A spacer behind a robot's welding torch that carries two push buttons for teaching. Heights run from the arm's tool face; angles from its locating pin.

- Tool face: ISO 9409-1-50-4-M6, so four M6 on 50 mm at 45°, a 31.5 mm recess 6 mm deep, and a 6 mm pin at 25 mm radius, 7 mm proud.
- Next piece: an 80 mm disc seated at 31, with a 35.9 mm pilot 3 mm long. Its slot for a 5 mm pin, 5.5 mm deep, is at 30 mm radius and 250°. Four M6 screws clamp disc and spacer to the arm.
- Buttons: M12 × 0.75 for 12 mm, 14 mm flange, 18 mm deep plus 5 mm tabs. One faces 0°, one 90°.
- Their 4 mm lead comes from a plug at 180°; its grommet needs a 6 mm hole.
- Load: 15 N m from the torch in a hard stop.
- 300 a year.

The spacer is clamped between two round faces, so it is turned from 6061 with a pilot at one end and a bore at the other.

A 31.46 mm pilot centres it on the arm. The 6 mm pin only has to stop it turning, so it gets a radial slot. The four screws pass straight through 31 mm of metal.

The body is 75 mm across with a 36 mm bore. The bore centres the disc and gives the button tabs and their wires room in the middle. Near mid-height, at 17 mm, the button threads pass between the screws. Each has a 15 mm spot face, 36.5 mm from the axis, just deep enough to clean up flat on the round side.

The lead enters at 160°, close to its plug and clear of the screw at 135°. A reamed 5 mm hole at 250° holds the pin that clocks the disc.

CAD program (CadQuery, mm):

```python
"""Teach ring."""

import math
import cadquery as cq

SLIP_FIT = 0.04
LEAD_IN, EDGE = 0.5, 0.3  # chamfers
PIN_SLOT = 2
CLEAR = {2: 2.4, 2.5: 2.9, 3: 3.4, 4: 4.5, 5: 5.5, 6: 6.6, 8: 9, 12: 13.5, 16: 17.5}


class Screws:
    """A ring of screws."""

    def __init__(self, count, thread, length, circle=0, start=0):
        self.count = count
        self.thread = thread
        self.length = length
        self.circle = circle
        self.start = start


TOOL_RECESS = (31.5, 6)
TOOL_PIN = (6, 8)
TOOL_SCREWS = Screws(4, 6, 45, 50, 45)
TEACH_D, TEACH_LENGTH, TEACH_BORE, TEACH_LIP = 75, 31, 36, (78, 2, 5)  # the lip's diameter, its land, and where it runs out
TEACH_BUTTONS, TEACH_BUTTON_AT, TEACH_FACE, TEACH_LEAD = (90, 0), 17, 36.5, 160
TEACH_BUSH = 6
BUTTON_THREAD = (12, 0.75, 12)
MOUNT_PIN = 5
PIN_SEAT = 7
RING_PIN = (30, 250)


def sin(angle):
    return math.sin(math.radians(angle))


def cos(angle):
    return math.cos(math.radians(angle))


def polar(radius, angle, z=0):
    return (radius * cos(angle), radius * sin(angle), z)


def radial(radius, angle, z):
    """A workplane on a round face, looking outward."""
    return cq.Workplane(cq.Plane(origin=polar(radius, angle, z), xDir=(0, 0, 1), normal=polar(1, angle)))


pilot, way, (lip, land, run_out) = TOOL_RECESS[0] - SLIP_FIT, 24, TEACH_LIP
ring = (
    cq.Workplane("XZ")
    .polyline([
        (way / 2, -4), (pilot / 2, -4), (pilot / 2, 0), (lip / 2, 0), (lip / 2, land), (TEACH_D / 2, run_out),
        (TEACH_D / 2, TEACH_LENGTH), (TEACH_BORE / 2, TEACH_LENGTH), (TEACH_BORE / 2, 4), (way / 2, 4),
    ])
    .close()
    .revolve(360, (0, 0, 0), (0, 1, 0))
)
ring = ring.faces(">Z").edges().chamfer(LEAD_IN)
ring = ring.faces("<Z").edges(cq.selectors.RadiusNthSelector(0)).chamfer(EDGE)
ring = ring.faces("<Z").edges(cq.selectors.RadiusNthSelector(-1)).chamfer(LEAD_IN)
ring = ring.edges("%CIRCLE").edges(cq.selectors.RadiusNthSelector(-1)).edges("<Z").chamfer(LEAD_IN)

# screw holes
ring = ring.cut(
    cq.Workplane("XY")
    .polarArray(TOOL_SCREWS.circle / 2, TOOL_SCREWS.start, 360, TOOL_SCREWS.count)
    .circle(CLEAR[TOOL_SCREWS.thread] / 2)
    .extrude(TEACH_LENGTH)
)

# button ports, drawn at the thread's outside, each with a spot face
wall = TEACH_FACE - TEACH_BORE / 2
for angle in TEACH_BUTTONS:
    port = radial(TEACH_FACE, angle, TEACH_BUTTON_AT)
    ring = ring.cut(port.circle(15 / 2).extrude(1.5))
    ring = ring.cut(port.circle(BUTTON_THREAD[0] / 2).extrude(-(wall + 2)))

# inlet for the lead
inlet = radial(TEACH_D / 2 + 1, TEACH_LEAD, TEACH_BUTTON_AT)
ring = ring.cut(inlet.circle(TEACH_BUSH / 2).extrude(-((TEACH_D - TEACH_BORE) / 2 + 2)))

# reamed pin hole, with the drill's tip below it
core, deep = MOUNT_PIN - 0.2, PIN_SEAT + 1
ring = ring.cut(
    cq.Workplane("XZ", origin=polar(*RING_PIN, TEACH_LENGTH))
    .polyline([
        (0, 0), (MOUNT_PIN / 2, 0), (MOUNT_PIN / 2, -PIN_SEAT),
        (core / 2, -PIN_SEAT), (core / 2, -deep), (0, -deep - 0.18 * core),
    ])
    .close()
    .revolve(360, (0, 0, 0), (0, 1, 0))
)

# pin slot in the underside
slot_d = TOOL_PIN[0] + SLIP_FIT
ring = ring.cut(
    cq.Workplane("XY")
    .center(TOOL_SCREWS.circle / 2, 0)
    .slot2D(PIN_SLOT + slot_d, slot_d)
    .extrude(TOOL_PIN[1])
)

result = ring
```
